In a tracked pool robot one shaft carries the drive to both sides and lets the right side slip in reverse.

Stations in mm from the robot's middle, left positive:
- Driven gear: hub 73 to 91.9, hexagon bore 8.1; pitch radius 18, teeth centred at 82.
- Left pinion: 92.5 to 120, hexagon bore 8.1; pitch radius 10.5, teeth centred at 112.5.
- Clutch dog: -81 to -90.6, hexagon bore 8.25; slides 1.9. Its spring needs a stop at -68.5.
- Right pinion, -92.5 to -120, and a hook, -120 to -127, turn freely: bores 7.7.
- The pinions' hubs run in bushes centred at ±98.
- Washers hold the outer parts at both ends. The gear must not move inward.
- Torque: 2 N m peak, all of it to the left pinion in reverse.
- 110 rpm, wet, chlorine, sand. 60,000 a year.

Three neighbours have hexagon bores, so 8 mm hexagon bar in 316 carries the torque without keys or milling. It is sawn to 247 mm, and the lathe does the rest.

The right end is turned to 7.5 mm from -92.3 outward, just below the flats, for the pinion and hook that run free. A cone leads up to the hexagon. The left end is chamfered so that it finds its way through the gear. Both ends have M4 threads, 11 mm deep, for the screws that hold the washers.

Two grooves, 6 mm across, take clips: one stops the gear, the other the spring. The left one is the weak spot. With the left pinion stalled, the far bush reacts with about 25 N; 170 mm away that is 4.2 N m on 21 mm³, or 200 MPa. Annealed 316 would be near its yield, so the bar has to be cold-drawn.

The part in build123d (millimetres):

```python
"""Transmission shaft."""

import math
from functools import cache
from build123d import *

DRAFT = 0.6
SLOPE = math.tan(math.radians(DRAFT))
GEAR_OUT = 120
SPUR_HUB_IN = 73
HEX_AF = 8
JOURNAL_D = 7.5
END_THREAD, END_THREAD_DEPTH, END_DRILL_D, END_DRILL_DEPTH = 4, 11, 3.3, 14
SHAFT_END = GEAR_OUT + 0.1
NAVE_IN = 92.5
PAWL_W = 7
PAWL_END = GEAR_OUT + PAWL_W
CLUTCH_SHOULDER = NAVE_IN - 0.2
DOG_BACK = 81
CLUTCH_SPRING = dict(wire=0.7, outer=11.6, active_coils=4, free_length=22, fitted_length=12)
CLIP_GROOVE_D, CLIP_T, SHIM_T = 6, 0.7, 0.5  # DIN 6799 and DIN 988


def polar(radius, angle, centre=(0, 0)):
    return centre[0] + radius * math.cos(math.radians(angle)), centre[1] + radius * math.sin(math.radians(angle))


def hexagon(flats, z0, z1, plane=Plane.XY, at=(0, 0), waist=None):
    """A hexagon from z0 to z1. A moulded one has its size at the waist, and widens from there by its draft."""
    def outline(z):
        wide = flats if waist is None else flats + 2 * abs(z - waist) * SLOPE
        return Wire.make_polygon([plane.from_local_coords((*polar(wide / math.sqrt(3), 60 * k, at), z)) for k in range(6)])
    if waist is None:
        return Solid.extrude(Face(outline(z0)), plane.z_dir * (z1 - z0))
    return Solid.make_loft([outline(z) for z in sorted({z0, waist, z1})], ruled=True)


def turned(*outline):
    """A body of revolution about z from its (radius, z) outline."""
    return Solid.revolve(Face(Wire.make_polygon([(r, 0, z) for r, z in outline])), 360, Axis.Z)


END_CHAMFER = 0.4
HEX_LEAD = (1, 1.7)
CLIP_PLACES = (SPUR_HUB_IN - 0.1 - CLIP_T, CLUTCH_SPRING["fitted_length"] + SHIM_T - DOG_BACK)  # the lower faces of the two E-clips
CLIP_GROOVE_W = CLIP_T + 0.05


def end_holes(top, bottom):
    """The tapped holes in both ends of a shaft, with their drill points."""
    r, core = END_THREAD / 2, END_DRILL_D / 2
    hole = lambda end: turned((0, end), (r, end), (r, end - END_THREAD_DEPTH), (core, end - END_THREAD_DEPTH), (core, end - END_DRILL_DEPTH), (0, end - END_DRILL_DEPTH - 1))
    return [hole(top), hole(bottom).mirror(Plane.XY)]


@cache
def make_transmission_shaft():
    r, c, end = JOURNAL_D / 2, END_CHAMFER, SHAFT_END
    with BuildPart() as shaft:
        add(hexagon(HEX_AF, -PAWL_END, end))
        add(turned((0, end), (r, end), (r + 2, end - 2), (r + HEX_LEAD[0], HEX_LEAD[1] - CLUTCH_SHOULDER), (r, -CLUTCH_SHOULDER), (r, c - PAWL_END), (r - c, -PAWL_END), (0, -PAWL_END)),
            mode=Mode.INTERSECT)
        add([turned((CLIP_GROOVE_D / 2, z), (6, z), (6, z + CLIP_GROOVE_W), (CLIP_GROOVE_D / 2, z + CLIP_GROOVE_W)) for z in CLIP_PLACES], mode=Mode.SUBTRACT)
        add(end_holes(end, PAWL_END), mode=Mode.SUBTRACT)
    return shaft.part


result = make_transmission_shaft()
```
